Two vertical Ø9.96 guide rods in a syringe pump need a lower seat that holds them 124 mm apart. They are pushed up through the seat from below at assembly, then held by an M4 set screw that meets each rod 5 mm above the bench. The seat fixes to the front edge of a 100 mm wide base plate, 11 mm behind the rods' axes, which offers M4 threads at x ±28 and Ø3 dowels protruding 5 mm at x ±10, all 5 mm up. Each rod presses rearward with about 21 N and is dragged along its axis with about 19 N. Moving parts come down to 10.5 mm above the bench along the rear edge. The yearly need is 400, for indoor use with occasional drips of reagent.

What matters is the rods' pitch, so both Ø10 seats are bored in one set-up in a bar milled from 6061-T6, 140 × 22 × 10 mm. The 10 mm height stays 0.5 mm under the moving parts.

The seats go right through, with 0.5 mm chamfers at both ends, because the rods enter from below. That leaves 3 mm of metal beyond each seat at the bar's ends, enough for 21 N.

The set-screw threads enter from the rear face. At x ±62 they lie outside the 100 mm base, so a key reaches them with the bar in place. The fixing screws enter from the front, in 4.2 mm deep counterbores. One dowel has a round hole that locates; the other has a slot that only stops rotation, so the dowels' pitch need not be exact.

CAD program (CadQuery, mm):

```python
"""Foot bar. z = 0 is the bench; y = 0 lies 5 mm behind the bar's rear face, which meets the base plate."""

import math
import cadquery as cq

ROW_Y = -16  # plane of the syringes and guide rods
EDGE, LEAD_IN = 0.5, 0.3  # chamfers: on the mouths of the rod seats; on the top outer edges and the dowel holes
SIDES = (-1, 1)
CLEARANCE = {2: 2.4, 2.5: 2.9, 3: 3.4, 4: 4.5}
COUNTERBORE_D, COUNTERBORE_DEPTH = 7.5, 4.2  # for an M4 head or an M3 washer
DRILL_ANGLE = 140
DOWEL_L = 10
SLIP_HOLE = 3.02
DOWEL_DEPTH = DOWEL_L / 2 + 1
DOWEL_SLOT = 1.5  # the second dowel of a pair stands in a slot, so that their pitch is free
FOOT_T = 10
FOOT_FRONT = -5
FOOT_R = 5
FOOT_BAR_W, FOOT_BAR_D = 140, 22
FOOT_BAR_FRONT = FOOT_FRONT - FOOT_BAR_D
FOOT_SCREW_X = 28
FOOT_DOWEL_X = 10
ROD_X = 62
ROD_SEAT_D = 10


def above(z):
    return cq.Workplane("XY", origin=(0, 0, z))


def front(y):
    """Faces the viewer; its second coordinate is the height."""
    return cq.Workplane("XZ", origin=(0, y, 0))


def point_length(d):
    return d / 2 / math.tan(math.radians(DRILL_ANGLE / 2))


def dowel_hole(d, depth, at):
    """A drilled hole towards the front, with a chamfered mouth and a point."""
    return (
        cq.Workplane("XY", origin=at)
        .polyline([
            (0, 0),
            (d / 2 + LEAD_IN, 0),
            (d / 2, -LEAD_IN),
            (d / 2, -depth),
            (0, -depth - point_length(d)),
        ])
        .close()
        .revolve(360, (0, 0, 0), (0, 1, 0))
    )


def dowel_slot(plane, at, width):
    return plane.center(*at).slot2D(DOWEL_SLOT + width, width)


def dowel_seats(y, hole, slot):
    """For two dowels, in a face that looks to the rear: a reamed hole that locates, and a slot that only clocks."""
    return (
        dowel_hole(SLIP_HOLE, DOWEL_DEPTH, (hole[0], y, hole[1]))
        .union(dowel_slot(front(y), slot, SLIP_HOLE + 2 * LEAD_IN).extrude(LEAD_IN, taper=45))
        .union(dowel_slot(front(y), slot, SLIP_HOLE).extrude(DOWEL_DEPTH))
    )


bar = (
    cq.Workplane("XY", origin=(0, FOOT_BAR_FRONT, 0))
    .box(FOOT_BAR_W, FOOT_BAR_D, FOOT_T, centered=(True, False, False))
    .edges("|Z and <Y").fillet(FOOT_R)
    .edges("|Z and >Y").fillet(3)
    .faces(">Z").edges().chamfer(LEAD_IN)
    .copyWorkplane(above(FOOT_T))
    .pushPoints([(s * ROD_X, ROW_Y) for s in SIDES])
    .hole(ROD_SEAT_D)
    .edges("%CIRCLE").filter(lambda e: e.IsClosed()).chamfer(EDGE)
    .cut(
        front(FOOT_FRONT)
        .pushPoints([(s * ROD_X, FOOT_T / 2) for s in SIDES])
        .circle(4 / 2)  # M4
        .extrude(FOOT_FRONT - ROW_Y)
    )
    .copyWorkplane(front(FOOT_BAR_FRONT))
    .pushPoints([(s * FOOT_SCREW_X, FOOT_T / 2) for s in SIDES])
    .cboreHole(CLEARANCE[4], COUNTERBORE_D, COUNTERBORE_DEPTH)
    .cut(dowel_seats(FOOT_FRONT, *[(s * FOOT_DOWEL_X, FOOT_T / 2) for s in SIDES]))
)

result = bar
```
